Jaw 2 of a flat three-jaw scroll chuck; 600 a year. Radii count from the chuck's axis, heights from the table under it, all in mm.

- Guide: a slot 20 wide, open above 21. From height 30 to 37 a tongue on each side narrows it to 13. Its top is at 41.
- Scroll: spiral ridge 5 wide, 10 pitch, from 21 to 25 high. Its curve radius starts at 80, with centres 1.6 beside the jaw's middle. For this jaw, with the claw placed as below, the gaps lie at whole tens of radius.
- Claw: 19.5 wide, seated at height 50, its end at radius 95. Two M6 × 25 screws at radii 61 and 82 reach 11.5 below the seat.

It must also run turned end for end, and grip work without the claw, outside or in a bore. Grip is 1.3 kN. Expect spatter.

The jaw must slide, bite and survive spatter, so it is milled from C45 with hardened teeth.

It is 19.9 wide for the 20 mm slot and runs from radius 50 to 130. Side grooves 7.1 high leave a 12.6 neck between the tongues, with 0.1 of play in height.

Seven teeth stand at radii 60 to 120, spaced 10. Each is 4.7 thick for a 5 mm gap. Both flanks are convex at 75 mm radius, tighter than any curve of the scroll, so the jaw runs either way round. If one tooth takes all 1.3 kN at the middle of its contact height, its root, which thins to 3.3 at the sides, bends to about 51 MPa.

The inner part is flat at height 50 for the claw, with two M6 threads 13 deep. At radius 95 the jaw steps up to 70. That step backs the claw and, without it, grips larger work with four serrations. The rounded outer end holds in a bore by friction along its middle line; the edges of its two shallow flutes stand 0.1 clear of the bore and don't bite. One flute of the same size down the middle must replace them: its two edges, 2.4 to each side, both meet the bore.

The model, in CadQuery:

```python
"""Base jaw B."""

import math
import cadquery as cq

CHUCK_D = 300
RAIL_TOP = 41
JAW_ANGLES = (60, 180, 300)
JAW_W, JAW_PLAY, JAW_FROM, JAW_STEP, JAW_TO, JAW_SEAT, JAW_TOP, JAW_END_R = 20, 0.1, 50, 95, 130, 50, 70, 16
TONGUE_FROM = 30
TONGUE_TO = 37
JAW_NECK = 12.6
SERRATION_W, SERRATION_DEPTH, SERRATION_PITCH = 1.5, 0.8, 4  # grooves across the gripping faces of jaws and claws
FLUTE_D, FLUTE_DEPTH, FLUTE_ANGLE = 10, 0.8, 16  # two flutes down the outer end of each jaw, where it holds a bore
JAW_SERRATIONS = [JAW_TOP - k * SERRATION_PITCH for k in range(1, 5)]
CLAW_SCREWS = (61, 82)
JAW_THREAD = 13
SCROLL_PITCH = 10
SCROLL_R = 80
RIDGE_W = 5
TOOTH_W = 4.7
TOOTH_TIP = 21.3
TOOTH_ROOT = 25.3


def polar(r, angle):
    return r * math.cos(math.radians(angle)), r * math.sin(math.radians(angle))


TOOTH_SHIFT = SCROLL_PITCH / (2 * math.pi)  # the spiral's centres of curvature lie this far beside the jaw's middle
TOOTH_R = SCROLL_R - RIDGE_W  # both flanks are convex, so a jaw runs on the spiral either way round


def jaw_teeth(number):
    """Radii of the teeth of jaw 1, 2 or 3: each jaw's lie a third of the pitch further out."""
    first = (SCROLL_R + SCROLL_PITCH * (JAW_ANGLES[number - 1] / 360 + 0.5)) % SCROLL_PITCH
    return [r for k in range(20) if JAW_FROM + TOOTH_W * 0.7 < (r := first + k * SCROLL_PITCH) < JAW_TO - 1.4 * TOOTH_W]


FLUTES = [(JAW_TO - JAW_END_R + x, y) for x, y in (polar(JAW_END_R + FLUTE_D / 2 - FLUTE_DEPTH, s * FLUTE_ANGLE) for s in (-1, 1))]


def flank(y):
    """Distance of a tooth's outer flank from the tooth's middle, at y across the jaw."""
    return TOOTH_W / 2 - TOOTH_R + math.sqrt(TOOTH_R**2 - (y - TOOTH_SHIFT) ** 2)


number = 2

half_w = (JAW_W - JAW_PLAY) / 2
end_x = JAW_TO - JAW_END_R + math.sqrt(JAW_END_R**2 - half_w**2)

jaw = (
    cq.Workplane("XY", origin=(0, 0, TOOTH_ROOT))
    .moveTo(JAW_FROM, -half_w)
    .lineTo(end_x, -half_w)
    .threePointArc((JAW_TO, 0), (end_x, half_w))
    .lineTo(JAW_FROM, half_w)
    .close()
    .extrude(JAW_TOP - TOOTH_ROOT)
)
jaw = jaw.cut(
    cq.Workplane("XY")
    .box(JAW_STEP, 2 * JAW_W, JAW_TOP, centered=(False, True, False))
    .translate((0, 0, JAW_SEAT))
)
for s in (-1, 1):
    jaw = jaw.cut(
        cq.Workplane("XY")
        .box(CHUCK_D, JAW_W, TONGUE_TO - TONGUE_FROM + JAW_PLAY)
        .translate((JAW_STEP, s * (JAW_W + JAW_NECK) / 2, (TONGUE_FROM + TONGUE_TO) / 2))
    )
for z in JAW_SERRATIONS:
    jaw = jaw.cut(cq.Workplane("XY").box(2 * SERRATION_DEPTH, JAW_W, SERRATION_W).translate((JAW_STEP, 0, z)))
jaw = (
    jaw.copyWorkplane(cq.Workplane("XY", origin=(0, 0, JAW_TOP)))
    .pushPoints(FLUTES)
    .hole(FLUTE_D, JAW_TOP - RAIL_TOP)
)

tooth = (
    cq.Workplane("XY", origin=(0, 0, TOOTH_TIP))
    .moveTo(flank(-half_w), -half_w)
    .threePointArc((flank(0), 0), (flank(half_w), half_w))
    .lineTo(-flank(-half_w), half_w)
    .threePointArc((-flank(0), 0), (-flank(half_w), -half_w))
    .close()
    .extrude(TOOTH_ROOT - TOOTH_TIP)
)
for r in jaw_teeth(number):
    jaw = jaw.union(tooth.translate((r, 0, 0)))

screws = [(r, 0) for r in CLAW_SCREWS]
jaw = (
    jaw.copyWorkplane(cq.Workplane("XY", origin=(0, 0, JAW_SEAT)))
    .pushPoints(screws)
    .hole(6, JAW_THREAD)  # M6
    .pushPoints(screws)
    .hole(5, JAW_THREAD + 3)
)

result = jaw
```
